A folding carrying handle on a bench cabinet turns in two of these bases, 110 mm apart; two handles on each of 500 cabinets make 2,000 a year. The base stands on a flat aluminium flange, 4 mm thick, with a 5.5 mm hole. Below it the space is open, but for a wall 6 mm from the hole's axis. The handle is a bent rod of 9 mm. It turns on a 2.5 mm spring pin, 16 long, whose axis lies 7.5 mm above the flange and crosses the hole's axis. The rod ends 3.5 mm past the pin, and its chamfered end swings within 4.6 mm of the pin's axis. It must stop upright, fold 90° to one side only, and lie flat there. If somebody lifts by one handle, it pulls with 250 N, half of it on each base. Hands and the moving rod rub the surface.

The base is round with a stud below, so it is turned in one piece from 304 bar. Polished stainless steel needs no coating, which the rod would wear through.

The body is 16 mm across and 12.5 high. Its slot, 9.4 mm wide, gives the 9 mm rod 0.2 mm on each side. It is open to one side only: the closed end stops the handle upright, and the open end lets it fold flat. A ball mill leaves a round floor of 4.7 mm radius about the pin, just clear of the rod's end at 4.6 mm, with 2.8 mm of metal below.

Two cheeks, 3.3 mm thick at the pin, carry 125 N: 125 / (2 x 2.5 x 3.3) = 7.6 MPa of bearing pressure. The M5 stud sees 125 / 14.2 mm² = 9 MPa. It is 12 mm long, enough for the 4 mm flange and a 6.2 mm lock nut, and its thread starts 2 mm down, inside the flange.

The part in OpenSCAD (millimetres):

```openscad
// Handle base.

$fn = 96;

BASE_D = 16;
BASE_H = 12.5;
BASE_SLOT = 9.4;
PIVOT_H = 7.5;
PIVOT_D = 2.5;
BASE_STUD = 12;
STUD_D = 5;
CHAMFER = 0.5;
eps = 0.01;

module body() {
    rotate_extrude()
        polygon([
            [0, -BASE_STUD],
            [STUD_D / 2 - CHAMFER, -BASE_STUD],
            [STUD_D / 2, -BASE_STUD + CHAMFER],
            [STUD_D / 2, 0],
            [BASE_D / 2, 0],
            [BASE_D / 2, BASE_H - CHAMFER],
            [BASE_D / 2 - CHAMFER, BASE_H],
            [0, BASE_H]
        ]);
}

module slot() {
    hull()
        for (x = [-BASE_D, 0])
            translate([x, 0])
                circle(d = BASE_SLOT);
}

// round-bottomed slot
module bow_slot() {
    linear_extrude(BASE_H)
        slot();
    rotate([0, 90, 0])
        rotate_extrude()
            intersection() {
                rotate(90)
                    slot();
                translate([0, -2 * BASE_D])
                    square([BASE_D, 3 * BASE_D]);
            }
}

difference() {
    body();
    translate([0, 0, PIVOT_H]) {
        bow_slot();  // open to one side, so the bow stops upright
        rotate([90, 0, 0])
            cylinder(d = PIVOT_D, h = BASE_D + 2 * eps, center = true);
    }
}
```
